On the upper arm of a powered garment, a cord leaves its sheath and runs on to the forearm. This part takes the sheath's thrust there. Datum is the cord's axis at mid-width of a 40 mm wide padded cuff behind it; y points up the arm. The sheath's ferrule, 5.46 mm in diameter with an 8 x 1.5 mm flange, presses down on a ring load cell, 12 mm across and 4 mm high, seated at y = 8 mm. The 1.2 mm cord leaves downward and swings up to 20 degrees. A 25 mm webbing tape pulls up the arm and balances the thrust: 60 N in use, 120 N before a coupling opens. A circuit board and a cover lie 6.5 mm in front of the cord, on M2 screws at (±7, -7.5) and (±8.3, 16.5). Cord and cell must come out, ready made, for washing. 40 a year.

Open slots, a webbing bar and a sewing flange in one small piece suit sintered nylon powder, which needs no mould at 40 a year.

Everything on the cord drops in from the front. The slots are 2 mm wide for the cord, 5.7 mm for the ferrule and 12.3 mm for the load cell, and the cover shuts them. The cell rests on a 4 mm wall; 120 N on about 100 mm² is only 1.2 MPa. Below, the cord leaves through a 40 degree mouth. The guide forms its rear half and the cover the other.

The flange is 35 x 40 mm and 1.6 mm thick, with two rows of stitch holes. Past its upper end, two 4 mm cheeks carry a 7 mm bar, 27 mm long, for the tape. At 120 N the bar bends with 120 x 27 / 8 / 33.7 = 12 MPa, and its roots are filleted. Bosses hold heat-set M2 inserts, since the cover comes off for every wash.

The part in FreeCAD (millimetres):

```python
"""Cord guide. Its origin lies on the cord. Cord, load cell and ferrule drop in from the front, ready made; the sensor cap shuts them in."""

import math

import FreeCAD as App
import Part
from FreeCAD import Vector

SIDES = {"Right": 1, "Left": -1}
CORD_WAY = 2
ARM_HOLES = [(-7, 0), (7, 0)]
ARM_BOARD_AT = -7.5
CUFF_W = 40
FLANGE, FLANGE_T, STITCH_D, STITCH_PITCH = 35, 1.6, 1.5, 4
WEB_BAR = 7
WEB_BAR_AT = (27, 2.5)
WEB_BAR_ROOT = 1
CHEEK = 4
GUIDE_W = 23
GUIDE_AXIS = 9.5
GUIDE_TOP = 6.5
GUIDE_SEAT = 5.7
CAP_CLAMP = [(-8.3, 16.5), (8.3, 16.5)]
GUIDE_SPINE, GUIDE_NOSE, GUIDE_MOUTH, MOUTH_ANGLE, INSERT = 8, 6, 6, 40, (3, 4)
LOAD_CELL = (12, 2, 4)
LOAD_CELL_Y = 8
THRUST_FLANGE = (8, 1.5)


def both(half):
    """A symmetric outline from its right half."""
    return [*half, *[(-p[0], *p[1:]) for p in reversed(half)]]


def outline(points):
    """A polygon; a third number rounds that corner."""
    corners = [Vector(p[0], p[1], 0) for p in points]
    starts, ends, arcs = [], [], []
    for i, (x, y, *radius) in enumerate(points):
        corner = corners[i]
        if not radius:
            starts.append(corner)
            ends.append(corner)
            arcs.append([])
            continue
        r = radius[0]
        back = (corners[i - 1] - corner).normalize()
        ahead = (corners[(i + 1) % len(corners)] - corner).normalize()
        half = back.getAngle(ahead) / 2
        reach = r / math.tan(half)
        middle = corner + (back + ahead).normalize() * (r / math.sin(half) - r)
        starts.append(corner + back * reach)
        ends.append(corner + ahead * reach)
        arcs.append([Part.Arc(starts[i], middle, ends[i]).toShape()])
    edges = []
    for i in range(len(points)):
        edges.append(Part.LineSegment(ends[i - 1], starts[i]).toShape())
        edges.extend(arcs[i])
    return Part.Face(Part.Wire(edges))


def rounded_plate(width, length, radius, thickness, z):
    """A plate with rounded corners, centred on the z axis, its underside at z."""
    x, y = width / 2, length / 2
    face = outline([(-x, -y, radius), (x, -y, radius), (x, y, radius), (-x, y, radius)])
    face.translate(Vector(0, 0, z))
    return face.extrude(Vector(0, 0, thickness))


def side_plate(points, x, thickness):
    """A plate from an outline in y and z, centred on x."""
    face = outline(points)
    face.Placement = App.Placement(Vector(x - thickness / 2, 0, 0), App.Rotation(Vector(1, 1, 1), 120))
    return face.extrude(Vector(thickness, 0, 0))


def stitch_holes(x, length):
    """Rows of holes along y, by which a printed piece is sewn on."""
    count = int(length / STITCH_PITCH) - 1
    return [(px, py + (i - (count - 1) / 2) * STITCH_PITCH) for px, py in x for i in range(count)]


def cuff_plate():
    """The sewing flange of a cuff's fitting, with a bar for 25 mm webbing beyond its +y end."""
    (y, z), span, bar = WEB_BAR_AT, FLANGE / 2 - CHEEK, WEB_BAR / 2
    boss = bar + WEB_BAR_ROOT + 0.2
    plate = rounded_plate(FLANGE, CUFF_W, 3, FLANGE_T, 0)
    plate = plate.cut([
        Part.makeCylinder(STITCH_D / 2, FLANGE_T + 2, Vector(hx, hy, -1))
        for hx, hy in stitch_holes(both([(FLANGE / 2 - 2.5, -6)]), CUFF_W - 10)
    ])
    cheek = [(7, 0), (CUFF_W / 2 + 0.5, 0), (y - 3, z - boss, 2), (y + boss, z - boss, 4), (y + boss, z + boss, 4), (y - 5, z + boss, 5), (7, FLANGE_T)]
    plate = plate.fuse([side_plate(cheek, side * (span + CHEEK / 2), CHEEK) for side in SIDES.values()]).removeSplitter()
    rib = Part.makeBox(2 * span, 2, z + bar - 1, Vector(-span, CUFF_W / 2 - 2, 0))  # a rib ties the cheeks
    plate = plate.fuse(rib).removeSplitter()
    plate = plate.fuse(Part.makeCylinder(bar, 2 * span, Vector(-span, y, z), Vector(1, 0, 0))).removeSplitter()
    roots = [e for e in plate.Edges if isinstance(e.Curve, Part.Circle) and abs(e.Curve.Radius - bar) < 0.01]
    return plate.makeFillet(WEB_BAR_ROOT, roots)


ARM_SCREWS = [(x, y + ARM_BOARD_AT) for x, y in ARM_HOLES] + CAP_CLAMP
CELL_ROOM = LOAD_CELL[2] + THRUST_FLANGE[1] + 0.2
GUIDE_END = -CUFF_W / 2 - GUIDE_NOSE

base, end = -GUIDE_AXIS, CUFF_W / 2
height = GUIDE_AXIS + GUIDE_TOP

guide = cuff_plate().translated(Vector(0, 0, base))
spine = Part.makeBox(GUIDE_SPINE, CUFF_W, height, Vector(-GUIDE_SPINE / 2, -end, base))
guide = guide.fuse(spine).removeSplitter()
nose = side_plate([(-end, base + FLANGE_T), (-end, 0), (GUIDE_END, 0), (GUIDE_END, -GUIDE_SPINE / 2)], 0, GUIDE_SPINE)
guide = guide.fuse(nose).removeSplitter()
cell_w = LOAD_CELL[0] + 3.4
housing = Part.makeBox(cell_w, end - LOAD_CELL_Y + 4, height, Vector(-cell_w / 2, LOAD_CELL_Y - 4, base))
guide = guide.fuse(housing).removeSplitter()
guide = guide.fuse(rounded_plate(GUIDE_W, CUFF_W, 3, 1.6, GUIDE_TOP - 1.6)).removeSplitter()

down = Vector(0, 0, -1)
guide = guide.fuse([Part.makeCylinder(INSERT[0] + 0.2, INSERT[1] + 3, Vector(x, y, GUIDE_TOP - INSERT[1] - 3)) for x, y in ARM_SCREWS]).removeSplitter()
guide = guide.cut([Part.makeCylinder(INSERT[0] / 2, INSERT[1] + 1.5, Vector(x, y, GUIDE_TOP), down) for x, y in ARM_SCREWS])  # for M2 heat-set inserts

for d, start, length in ((LOAD_CELL[0] + 0.3, LOAD_CELL_Y, CELL_ROOM), (GUIDE_SEAT, LOAD_CELL_Y, end), (CORD_WAY, -end, CUFF_W)):
    r, top = d / 2, 2 * GUIDE_TOP
    left, right = Vector(-r, start, 0), Vector(r, start, 0)
    slot = Part.Wire([
        Part.Arc(left, Vector(0, start, -r), right).toShape(),
        Part.LineSegment(right, Vector(r, start, top)).toShape(),
        Part.LineSegment(Vector(r, start, top), Vector(-r, start, top)).toShape(),
        Part.LineSegment(Vector(-r, start, top), left).toShape(),
    ])
    guide = guide.cut(Part.Face(slot).extrude(Vector(0, length, 0))).removeSplitter()

mouth_at, inward = Vector(0, GUIDE_END, 0), Vector(0, 1, 0)
mouth_depth = (GUIDE_MOUTH - CORD_WAY) / 2 / math.tan(math.radians(MOUTH_ANGLE / 2))
mouth = Part.makeCone(GUIDE_MOUTH / 2, CORD_WAY / 2, mouth_depth, mouth_at, inward)
mouth = mouth.fuse(Part.makeCylinder(CORD_WAY / 2, GUIDE_NOSE + 1, mouth_at, inward))
guide = guide.cut(mouth).removeSplitter()  # the cord swings in this mouth, whose other half is the cap's

result = guide
Part.show(result)
```
